This piece holds the upper ball bearing of a small crankshaft in line with the lower one. Datum: the shaft's axis and the lower bearing's top face, Z up.

The upper bearing is 4 mm outside and 1.2 mm wide, from Z 4.2 to 5.4; its outer ring is 2.3 mm inside. The frame offers two column faces bored to 6.05 mm, on the ±Y sides and 4.6 mm wide. Each has a groove 1.7 mm wide, reaching Y ±4.15, with its floor at Z 3.6 and open above. The piece goes in from above, shaft already fitted, and must also stop the lower bearing (6 mm outside, its outer ring 3.8 mm inside) from rising.

The shaft is 3 mm thick up to Z 1.6 and 2.1 mm above that. A crank sweeps at Z 5.7. The bearing pushes with up to 27 N along X, 40 times a second. We build 20 a year.

Alignment comes from the frame's bore, so two legs of 6 mm outside diameter pilot in it. They reach down 3.6 mm from the body and end on the lower bearing's outer ring. Their inner faces lie on 4.6 mm, clear of the 3 mm shaft.

The sideways push goes into two ears, 1.4 mm wide and 1.8 mm high, bonded in the grooves. Each sees 13.5 / (1.4 × 1.8) = 5.4 MPa of shear, low enough for printed resin.

The bearing drops in from above onto a 0.6 mm lip with a 3.4 mm hole, which supports the outer ring and leaves the inner one free. The top ends flush with the bearing, under the crank.

It is printed with its legs up, and with the seat's bore at 3.85 mm instead of the model's 4.05 mm, which leaves 0.1 mm a side to cut. The 4.05 mm seat is then reamed down to its floor, with a flat-ended reamer guided by a jig that grips the legs' arcs, so the bearing is true to the same surfaces that locate the piece.

The model, in build123d:

```python
"""Bearing bridge. Origin on the shaft's axis at the body's underside, which is Z 3.6 in the brief.
Heights ending in _Z count from the frame's foot, 21.2 mm below the lower bearing's top face."""

from build123d import *

LEAD_IN = 0.3
MOTOR_Z = 0.9
CAN_L = 12
GEARHEAD_L = 5.7
GEARHEAD_Z = MOTOR_Z + CAN_L
BEARING_W = 1.2
BEARING_Z = 25.4
BEARING_SEAT = 4.05
LOW_BEARING_OD = 6
LOW_BEARING_W = 2
SPACER_ID, SPACER_T = 4.6, 0.6
BRIDGE_D, BRIDGE_LIP, BRIDGE_LIP_D, EAR_W, EAR_Y, LEG_W = 5.3, 0.6, 3.4, 1.4, 4, 2.6
LOW_BEARING_Z = GEARHEAD_Z + GEARHEAD_L + SPACER_T
BRIDGE_Z = BEARING_Z - BRIDGE_LIP
BRIDGE_TOP = BEARING_Z + BEARING_W
LEG_L = BRIDGE_Z - LOW_BEARING_Z - LOW_BEARING_W

height = BRIDGE_TOP - BRIDGE_Z
with BuildPart() as bridge:
    with BuildSketch(Plane.XY.offset(height)):  # two legs pilot in the frame's bore and stop the low bearing
        Circle(LOW_BEARING_OD / 2)
        Circle(SPACER_ID / 2, mode=Mode.SUBTRACT)
        Rectangle(LEG_W, LOW_BEARING_OD, mode=Mode.INTERSECT)
    extrude(amount=-height - LEG_L)
    chamfer(bridge.edges().group_by(Axis.Z)[0].filter_by(GeomType.CIRCLE).sort_by(SortBy.RADIUS)[-2:], LEAD_IN / 2)
    with BuildSketch():
        Circle(BRIDGE_D / 2)
        Rectangle(EAR_W, 2 * EAR_Y)
        Circle(BRIDGE_LIP_D / 2, mode=Mode.SUBTRACT)
    extrude(amount=height)
    with Locations((0, 0, height)):
        CounterSinkHole(BEARING_SEAT / 2, (BEARING_SEAT + LEAD_IN) / 2, BEARING_W, 90)

result = bridge.part
```
